Under a tilting welding table sits a hollow crossbeam, and this piece forms its two walls and floor. Zero is the tilt axis at the table's centre; y along the axis, h up. The top plate's underside is at h = −25, and that plate has a 290 mm hole in its middle and carries a ring 400 mm across. End plates stand at y = ±550; the smaller is 560 mm wide and reaches down to h = −295; stay inside its outline. A 210 mm spindle housing passes down the middle to h = −335, located at floor level by a separate ring, 300 mm outside and 20 thick. Trunnions of 140 mm enter from both ends to y = ±416. The beam carries 62 kN at mid-span over 1,235 mm between bearings, and 29 kN m of twist that leaves at one end. Spatter, no water. We need 25 a year.

Twist decides the form: with the top plate on, the beam has to be a closed box. One plate bent to a U gives both walls and the floor without long corner welds.

I make it 480 mm wide, which leaves 40 mm on each side of the 400 mm ring above, and 250 mm deep, so the floor ends at h = −275 with 20 mm of end plate below for a weld. In 10 mm S355, the twist gives 29,000,000 / (2 × 470 × 250 × 10) = 12 MPa. Bending is 62 kN × 1,235 / 4 = 19 kN m, about 14 MPa on the full box. At mid-span the box isn't full: 230 mm is missing from the floor and 290 mm from the top plate. Without any help from the two rings that makes 29 MPa, still little for S355. The plate is thicker than these ask, but stiffness keeps the gears in mesh.

The floor has one 230 mm hole. It clears the housing by 10 mm all round, since the separate ring locates it. Laser-cut flat from S355MC, then bent twice with a 15 mm inside radius, welded and painted. The grade matters: at 10 mm thick, ordinary S355 asks a radius of 20 to 25 mm and could crack at 15.

The model, in CadQuery:

```python
"""Trough, drawn on its side.

x runs down from its upper edges, which lie at h = -25; y runs along the tilt axis from the table's centre;
z runs across from one wall's outer face, so the tilt axis lies over z = 240.
"""

import cadquery as cq

QUADRANT_Y = 565
WEB_T = 15
HEAD_HALF, HEAD_TOP, HEAD_BOTTOM, HEAD_T, HEAD_R = 240, -15, -275, 10, 15
HEAD_Y = QUADRANT_Y - WEB_T
HOUSING_D = 210

TROUGH_LEG = HEAD_TOP - HEAD_BOTTOM - 2 * HEAD_T - HEAD_R
TROUGH_HOLE, TROUGH_HOLE_D = (TROUGH_LEG + HEAD_R + HEAD_T, 0, HEAD_HALF), HOUSING_D + 20

inside = (
    cq.Workplane("XY", origin=(0, 0, HEAD_T))
    .box(TROUGH_LEG + HEAD_R, 2 * HEAD_Y, 2 * (HEAD_HALF - HEAD_T), centered=(False, True, False))
    .edges("|Y and >X")
    .fillet(HEAD_R)
)
hole = cq.Workplane("YZ", origin=TROUGH_HOLE).circle(TROUGH_HOLE_D / 2).extrude(-2 * HEAD_T)

result = (
    cq.Workplane("XY")
    .box(TROUGH_LEG + HEAD_R + HEAD_T, 2 * HEAD_Y, 2 * HEAD_HALF, centered=(False, True, False))
    .edges("|Y and >X")
    .fillet(HEAD_R + HEAD_T)
    .cut(inside)
    .cut(hole)
)
```
